This is the front half of a prosthetic forearm, through which the battery is changed. Datum: forearm axis, z from the open end, y toward the back; the back half meets it at y = 0.
- User's socket: rim 60.4 mm across and 8 long; tongue opening 12 × 8.6 mm, centred at y = −22.3, 19 deep.
- M2 screws from the back half at x = ±24.8, z = 23.
- Wrist housing: bore 44.6 mm from z = 104.3; M2 screws at z = 107.3, at 225° and 315°.
- Roll bearing in that housing: 44 mm across, from z = 110.7. Its inner ring turns with the hand, and so does a flange 37 mm across, from z = 109.5; this piece stays clear of both.
- The battery module leaves toward −y. It passes between z = 22.3 and 60.7 and is 32.8 mm wide; only its screw ears, which pass between z = 32.6 and 37.5, are 43 mm across.
- A plug of 20 × 5.2 × 11.9 mm (x, y, z) is stored at x = −1, y = −19, z = 83.5. It is pushed in from inside, without tools, and taken out where the battery leaves.
- Both halves together carry 3.5 N m of bending.
- 20 a year, used indoors.

The battery's way out decides this piece. Everything in front of y = −10 is cut away from z = 22 to 68.5, a window 46.5 mm high, which leaves nearly 8 mm above the module. The back half carries the bending past it.

It is printed in PETG, standing on the open end, so the half tube needs little support, except under the bosses for the back half's screws, the window's lower corners, the wall above the window and the plug's pad and jaws, which all start in the air. The wall is about 3 mm. The screws from the back half and the housing go into heat-set brass inserts in 3 mm holes, since these joints will be opened again and threads cut in plastic would wear.

Two jaws above the window hold the plug, each 8 mm wide and 1 mm thick, with a 0.4 mm barb. The lower barb stands about 8.6 mm off the wall, the upper one only 7.2 mm, since the bore narrows at z = 90. Springing 0.4 mm strains the upper jaw the more, by 3 × 1 × 0.4 / (2 × 7.2²), or 1.2 %, which PETG still bears. In this print direction the layers run along the jaws, and they bend without splitting.

The model, in OpenSCAD:

```openscad
// Forearm front.

$fn = 180;
eps = 0.01;

INSERT_D = 3;  // heat-set insert M2
INSERT_L = 4;
RING_Z = 110.7;
HOUSING_SKIRT_D = 44.6;
HOUSING_SCREW_Z = 107.3;
HOUSING_ANGLES = [225, 315];
FOREARM_L = 104;
RIM_L = 8;
RIM_R = 30.2;
FOREARM_R = [31, 27.1];
FOREARM_BORE = [[28, 0], [28, 21.5], [27.4, 21.5], [24.9, 90], [24, 90], [24, 96], [18, 102.2], [18, 109.2], [18.9, 109.2]];  // radius, z
WINDOW_Y = -10;
WINDOW_Z = [22, 68.5];
MOUNT_HALF = 12;
MOUNT_Y = 15;
MOUNT_L = 19;
MOUNT_HOLE = [6, 18, 26.6];
JOIN_X = 24.8;
JOIN_Z = 23;
JOIN_FACE = 21.5;
HAND_PLUG = [20, 5.2, 11.9];  // MR30
HAND_PLUG_AT = [-1, -21.6, 83.5];
CLIP_HALF = 4;  // two jaws hold it above the window; it is taken out of them to be plugged
CLIP_T = 1;
CLIP_BARB = 0.4;
HAND_PLUG_EDGE = 1.5;


module block(x, y, z) {
    translate([x[0], y[0], z[0]])
        cube([x[1] - x[0], y[1] - y[0], z[1] - z[0]]);
}

// The forearm filled to the middle of its wall, which trims the features within.
module forearm_core() {
    rotate_extrude()
        polygon([[0, 0], [RIM_R - 1, 0], [RIM_R - 1, 25], [FOREARM_R[1] - 1.5, FOREARM_L - 1],
                 [20, FOREARM_L - 1], [20, RING_Z], [0, RING_Z]]);
}

// The half tube on the front.
module forearm_tube() {
    spigot = HOUSING_SKIRT_D / 2 - 0.1;
    rotate([0, 0, 180])
        rotate_extrude(angle = 180)
            polygon(concat(FOREARM_BORE, [
                [18.9, RING_Z - 0.5], [20.6, RING_Z - 0.5], [20.6, RING_Z - 0.1], [spigot, RING_Z - 0.1],
                [spigot, FOREARM_L], [FOREARM_R[1], FOREARM_L], [FOREARM_R[0], RIM_L], [RIM_R, RIM_L], [RIM_R, 0]
            ]));
}

// Pad and jaws of the hand's plug.
module plug_clip() {
    y = HAND_PLUG_AT[1];
    depth = HAND_PLUG[1];
    height = HAND_PLUG[2];
    crook = y + depth - HAND_PLUG_EDGE / 3;
    barb = height / 2 - CLIP_BARB;
    jaw = [[-30, height / 2], [crook - 1, height / 2], [crook + 0.1, barb], [crook + 1.1, height / 2 + 0.2],
           [crook + 1.1, height / 2 + CLIP_T], [-30, height / 2 + CLIP_T]];

    translate([HAND_PLUG_AT[0], 0, HAND_PLUG_AT[2]])
        rotate([90, 0, 90])
            linear_extrude(height = 2 * CLIP_HALF, center = true)
                difference() {
                    union() {
                        translate([-30, -height / 4])
                            square([y + 30, height / 2]);
                        for (side = [-1, 1])
                            polygon([for (p = jaw) [p[0], side * p[1]]]);
                    }
                    translate([y, -height / 2])
                        offset(r = HAND_PLUG_EDGE)
                            offset(delta = -HAND_PLUG_EDGE)
                                square([depth, height]);
                }
}

// Round corner of the window's ledge.
module ledge_corner() {
    translate([0, WINDOW_Y + 2, 0])
        rotate([90, 0, 0])
            linear_extrude(height = 2)
                offset(r = -5)
                    offset(delta = 5)
                        polygon([[19, 26.5], [30, 26.5], [30, 38], [24.8, 38], [24.8, 29.5], [19, 28]]);
}


difference() {
    union() {
        intersection() {
            union() {
                plug_clip();
                block([-MOUNT_HALF, MOUNT_HALF], [-32, -MOUNT_Y], [0, MOUNT_L]);
                for (side = [0, 1])
                    mirror([side, 0, 0]) {
                        ledge_corner();
                        block([JOIN_FACE, 32], [-8, 0], [JOIN_Z - 4, JOIN_Z + 4]);
                    }
            }
            forearm_core();
        }
        forearm_tube();
    }

    // socket mount
    block([-MOUNT_HOLE[0], MOUNT_HOLE[0]], [-MOUNT_HOLE[2], -MOUNT_HOLE[1]], [-eps, MOUNT_L + eps]);

    // housing screws
    for (a = HOUSING_ANGLES)
        rotate([0, 0, a])
            translate([17.4, 0, HOUSING_SCREW_Z])
                rotate([0, 90, 0])
                    cylinder(d = INSERT_D, h = 25 - 17.4);

    // window
    block([-40, 40], [-40, WINDOW_Y], WINDOW_Z);

    // inserts that join the halves
    for (x = [-JOIN_X, JOIN_X])
        translate([x, eps, JOIN_Z])
            rotate([90, 0, 0])
                cylinder(d = INSERT_D, h = INSERT_L + 1.5 + eps);
}
```
